Two angular-contact bearings carry the ball screw of an electric cylinder. This part holds their outer rings in the bearing block, and every press stroke pushes them against it with up to 9.8 kN.

Datum: screw axis and block face, depths into the block positive.

- Outer ring: 47 mm, inner edge 40.4, end face at +2.0; up to 0.5 deeper with a narrow pair.
- Block: six M5 threads, evenly spaced on a 56 mm circle, 14 deep.
- Turning at up to 3,000 rpm: inner ring 30.8 mm; a spacer 28 mm across from +2 to -5; a locknut 32 mm across from -5 to -14.
- A plate with a 65 mm hole, from 0 to -7.5, is to be centred on this part.
- A pulley turns beyond -15; screw heads must stay clear of it too.

Bearing grease must stay off the belt there. 600 a year.

The press force ends in this ring, so it is steel, C45, with a flange 8 mm thick and six M5 screws. At 2.5 N m each screw clamps with about 2.5 kN, 15 kN in all, which stays above the 9.8 kN.

It must clamp the rings, not the block. The nose is 2.8 mm long for a ring 2.0 mm deep, so the flange stands 0.8 off the block. With the narrowest pair 0.3 mm is still left.

I turn the 46.92 mm nose and the 64.92 mm flange in one chucking, since one centres in the block and the other centres the plate. The bore narrows to 29 mm over 5.3 mm of length. Round the 28 mm spacer that leaves a 0.5 mm gap, which holds the grease back without rubbing. Below it a recess of 34 mm, 4.5 deep, makes room for the locknut. The part is blackened.

The part in build123d (millimetres):

```python
"""Bearing retainer. z = 0 is the flange's outer face, at -8.8 from the block face; z rises toward the block."""

import math
from build123d import *

cover_h = 50
plate_t = 16
edge = 0.5
seat_play = 0.04
CLEAR = {2: 2.4, 4: 4.5, 5: 5.5, 6: 6.6, 8: 9}
bearing_d = 47
retainer_d, retainer_t, retainer_nose, retainer_bore = 65, 8, 2, 39
retainer_gap = 0.8  # its flange stays off the block, so that its nose clamps even a pair that is 2 x 0.25 narrow (ISO 492)
retainer_lip_d, locknut_room_d, locknut_room_h = 29, 34, 4.5  # a gap seal round the spacer keeps grease off the belt
retainer_pcd = 56
retainer_screw = 5
ring_relief = 1
z_plate = cover_h
z_block = z_plate + plate_t
z_retainer = z_block - retainer_gap - retainer_t
z_bearings = z_block + retainer_nose


def polar(radius, angle):
    return radius * math.cos(math.radians(angle)), radius * math.sin(math.radians(angle))


retainer_holes = [polar(retainer_pcd / 2, 30 + 60 * k) for k in range(6)]


def section(*corners):
    """The half section of a round piece, from (diameter, height) corners."""
    with BuildSketch(Plane.XZ) as half:
        with BuildLine():
            Polyline(*[(d / 2, z) for d, z in corners], close=True)
        make_face()
    return half.sketch


def faces_at(z, points, up=1):
    """A place for a hole at each point of the face at height z, which looks up (1) or down (-1)."""
    return Locations(*[Plane((x, y, z), z_dir=(0, 0, up)) for x, y in points])


d, nose, top = retainer_d - 2 * seat_play, bearing_d - 2 * seat_play, z_bearings - z_retainer
with BuildPart() as retainer:
    revolve(section((locknut_room_d + 2 * edge, 0), (d - 2 * edge, 0), (d, edge), (d, retainer_t), (nose, retainer_t), (nose, top - edge), (nose - 2 * edge, top),
                    (retainer_bore, top), (retainer_bore, top - ring_relief), (retainer_lip_d, top - ring_relief), (retainer_lip_d, locknut_room_h),
                    (locknut_room_d, locknut_room_h), (locknut_room_d, edge)), Axis.Z)
    with faces_at(retainer_t, retainer_holes):
        Hole(CLEAR[retainer_screw] / 2)

result = retainer.part
```
